- Holds a steel shield above the hoses on a demolition machine's arm.
- Two posts stand 80 mm apart along the arm, on a flat 6 mm web with an M8 nut under it.
- The shield is a 4 mm plate with M8 clearance holes. Its underside must lie 48 mm above the web, and its front lip rises to 103 mm above the web.
- One M8 bolt goes down through shield, post and web.
- Take a sideways knock of 4 kN on the lip, shared by both posts.
- Outdoors, with rubble and vibration; 200 a year.

A sideways knock tries to tip the post on its foot, and only the bolt holds it down. Each post gets 2 kN at 103 mm, or 206 N m. An M8 bolt clamps with about 15 kN, and acts at half the foot's width. At 39 mm across, less its chamfers, the post resists 15 × 18.5 = 280 N m before its foot lifts. At 25 mm it would manage 170 N m and rock loose.

So the post is a stout plain cylinder, 39 mm in diameter and 48 mm high, with a 9 mm hole through it. It is turned from S355 bar, which gives square, parallel ends without further work. The outer edges have 1 mm chamfers. Both ends are alike, so it can't be fitted upside down.

CAD program (CadQuery, mm):

```python
"""Shield post."""

import cadquery as cq

ARM2_TOP = 56
SHIELD_V = 104
POST_D = 39
CLEAR = {3: 3.4, 4: 4.5, 5: 5.5, 6: 6.6, 8: 9, 10: 11, 12: 13.5, 16: 17.5, 20: 22}

result = (
    cq.Workplane("XY")
    .circle(POST_D / 2)
    .extrude(SHIELD_V - ARM2_TOP)
    .edges("%CIRCLE")
    .chamfer(1)
    .faces(">Z")
    .workplane()
    .hole(CLEAR[8])
)
```
